Closed watch bracelets are slipped over a padded roll. Please design the padding, 3,000 a year.

The roll's wooden core is 159 mm long. Its section is 56 mm deep and 16 mm high, with flat top and bottom 40 mm deep and half-round front and rear. A cover 0.5 mm thick goes over your piece. Over that cover, the girth must suit bracelets for wrists of 150 to 180 mm, and the tightest must still go on by hand.

A steel arm, 24 mm wide and 4 mm thick, is screwed flat to the middle of the core's underside. It ends 19 mm behind the core's centre and runs straight out to the front. It is fitted after the padding, and no watch strap or finger should feel it under the roll.

The roll carries two watches of 200 g in a heated room.

Soft foam, cut flat from 5 mm sheet and glued round the core, gives even padding without a mould. With the cover the girth is 80 + 2 x 3.14 x 13.5 = 165 mm, in the middle of the range. Squeezed to half its thickness it comes down to about 149 mm, so the smallest bracelet should pass; that needs a try with real ones.

The thickness suits the arm only in part: 4 mm of steel sinks into 5 mm of foam, with 1 mm to spare under the cover. Left empty, that 1 mm lets a finger under the roll press the cover through it and feel the steel, which the brief forbids. So a strip of the same soft foam, 24 x 39 mm and 3 mm thick, is glued to the arm's underside once the arm is screwed on and before the cover is closed. It is a second piece, cut flat from 3 mm sheet; the model shows only the padding round the core. Squeezed to half its thickness, it still keeps 3 / 2 = 1.5 mm of foam between the cover and the steel. A firm finger squeezes soft foam further, so that needs a try too, with the cover on. It swells the underside by up to 2 mm, but only in the middle, where the arm keeps the bracelets out.

The sheet's ends meet under the front, where the lower flat begins, with a gap of 0.6 mm. From there a slot 24.6 mm wide runs across the whole 40 mm flat, so that the arm lies directly on the wood. The slot goes on into the front curve as a notch of 55 degrees, through which the arm leaves. The length is the core's, 159 mm.

The model, in CadQuery:

```python
"""Bolster foam. The origin lies 13.5 below the core's centre, on the underside of the cover; the front is toward -y."""

from math import cos, radians, sin
import cadquery as cq

SKIN = 0.5  # imitation leather and cloth
SLACK = 0.6
BOLSTER_L = 160
BOLSTER_R, BOLSTER_FLAT, FOAM, POST_GAP = 8, 40, 5, 55  # core and padding, and the degrees of it that part for the post
POST_W = 24


def oval(radius):
    """A section of the bolster, across y and up z."""
    return (
        cq.Workplane("YZ")
        .center(0, SKIN + FOAM + BOLSTER_R)
        .slot2D(BOLSTER_FLAT + 2 * radius, 2 * radius)
    )


def bolster(radius, length):
    return oval(radius).extrude(length / 2, both=True)


def bolster_layer(radius, thickness, length):
    """Wrapped round the core, from a joint under the front, where a notch lets the post (the steel arm) out."""
    joint = (
        cq.Workplane("XY")
        .box(length, SLACK, BOLSTER_R, centered=(True, False, False))
        .translate((0, -BOLSTER_FLAT / 2, 0))
    )
    notch = (
        cq.Workplane("YZ")
        .center(-BOLSTER_FLAT / 2, SKIN + FOAM + BOLSTER_R)
        .polyline([
            (0, 0),
            (-BOLSTER_FLAT * sin(radians(POST_GAP)), -BOLSTER_FLAT * cos(radians(POST_GAP))),
            (0, -BOLSTER_FLAT),
        ])
        .close()
        .extrude((POST_W + SLACK) / 2, both=True)
    )
    return bolster(radius + thickness, length).cut(bolster(radius, length)).cut(joint).cut(notch)


foam = bolster_layer(BOLSTER_R, FOAM, BOLSTER_L - 2 * SKIN).cut(
    cq.Workplane("XY").box(POST_W + SLACK, BOLSTER_FLAT, BOLSTER_R, centered=(True, True, False))
)

# The soft strip, 24 x 39 x 3, is a piece of its own, glued under the post once that is screwed on; it is not drawn
result = foam
```
